Small motor gear for a toy quadcopter's rotor drive. Measure heights from the motor's front face.

The motor shaft is 1.0 mm, knurled, and stands out 4.5 mm. The wheel it drives is acetal: 26 teeth, module 0.3, 20°, profile shift −0.3, teeth thinned by 0.1 mm for backlash and reaching from 2.2 to 3.7 mm, on an axis 5.4 mm away. The wheel is already in place when the motor comes up from below, and the pinion must first pass a 4.2 mm hole. The propeller turns 6.1 mm above the face.

It runs at 38,700 rpm and 0.65 N mm at full power. A blocked rotor briefly gives 2.0 N mm. It runs dry, and should be quiet. We use 800,000 a year, so it has to go on with a plain push and no gauge.

The wheel and the 5.4 mm centre distance settle the teeth: 2 × 5.4 / 0.3 − 26 = 10, shifted outward by 0.3, which also thickens their roots. The tips come to 3.8 mm and pass the 4.2 mm hole.

Tooth force is 0.65 / 1.5 = 0.43 N, and 1.3 N with the rotor blocked, small enough for moulded PA6. Nylon on acetal also runs better dry than either on itself.

The teeth are 3.5 mm long, from 1.7 to 5.2 mm, so they cover the wheel's with room for error in height. Their upper ends are chamfered over 0.4 mm to slide into mesh.

The 0.95 mm bore grips the knurl, with about 0.65 mm of plastic round it at the roots. It is blind: the push ends when the shaft meets the closed end. That end also takes the gate, so no weld line crosses the bore.

CAD program (build123d, mm):

```python
"""Pinion, on its own axis. The motor's front face is at z = 20.5."""

import math
from functools import cache
from build123d import *

MODULE = 0.3
PINION_TEETH = 10
SHIFT = 0.3
MOTOR_SHAFT_OUT = 4.5
MOTOR_FACE = 20.5
PINION_BORE = 0.95
PINION_Z, PINION_W, TOOTH_LEAD = 22.2, 3.5, 0.4


def section(*points, plane=Plane.XZ):
    """A closed outline. A third number is the radius of the arc that leads to that point; a positive one runs clockwise."""
    with BuildSketch(plane) as sketch:
        with BuildLine():
            for a, b in zip(points, points[1:] + points[:1]):
                RadiusArc(a[:2], b[:2], b[2]) if len(b) > 2 else Line(a[:2], b[:2])
        make_face()
    return sketch.sketch


def turned(*points):
    """An outline of radii and heights, revolved about Z."""
    with BuildPart() as body:
        revolve(section(*points), Axis.Z)
    return body.part


def toothed(teeth, shift, backlash=0):
    """Involute spur outline, 20 degrees, with a tooth on +X and rounded roots."""
    pitch = MODULE * teeth / 2
    base, root, tip = pitch * math.cos(math.radians(20)), pitch - (1.25 - shift) * MODULE, pitch + (1 + shift) * MODULE
    thickness = MODULE * (math.pi / 2 + 2 * shift * math.tan(math.radians(20))) - backlash
    involute = lambda r: math.tan(a := math.acos(min(base / r, 1))) - a
    half = lambda r: thickness / 2 / pitch + involute(pitch) - involute(r)
    at = lambda r, a: (r * math.cos(a), r * math.sin(a))
    step = 2 * math.pi / teeth
    with BuildSketch() as sketch:
        with BuildLine():
            for a in (k * step for k in range(teeth)):
                for side in (-1, 1):
                    Line(at(root, a + side * half(base)), at(base, a + side * half(base)))
                    ThreePointArc(*(at(r, a + side * half(r)) for r in (base, (base + tip) / 2, tip)))
                Line(at(tip, a - half(tip)), at(tip, a + half(tip)))
                ThreePointArc(at(root, a + half(base)), at(root - 0.25 * MODULE, a + step / 2), at(root, a + step - half(base)))
        make_face()
    return sketch.sketch


def press_bore(d, bottom, top, lead):
    """Grips a shaft, which enters from below."""
    return turned((0, bottom), (d / 2 + lead, bottom), (d / 2, bottom + 0.3), (d / 2, top), (0, top))


def tooth_lead(teeth, shift, end, way):
    """The ring that is taken off the teeth at one end, upper (1) or lower (-1), so that they slide into mesh."""
    root, past = MODULE * (teeth / 2 + shift - 1.25) + 0.1, 1.5
    return turned((root, end), (root + past, end - way * TOOTH_LEAD * past / (2.25 * MODULE - 0.1)), (root + past, end))


@cache
def make_pinion():
    with BuildPart() as pinion:
        with BuildSketch(Plane.XY.offset(PINION_Z)):
            add(toothed(PINION_TEETH, SHIFT))
        extrude(amount=PINION_W)
        add(tooth_lead(PINION_TEETH, SHIFT, PINION_Z + PINION_W, 1), mode=Mode.SUBTRACT)
        add(press_bore(PINION_BORE, PINION_Z, MOTOR_FACE + MOTOR_SHAFT_OUT, 0.15), mode=Mode.SUBTRACT)  # blind: it stops on the shaft's end
    return pinion.part


result = make_pinion()
```
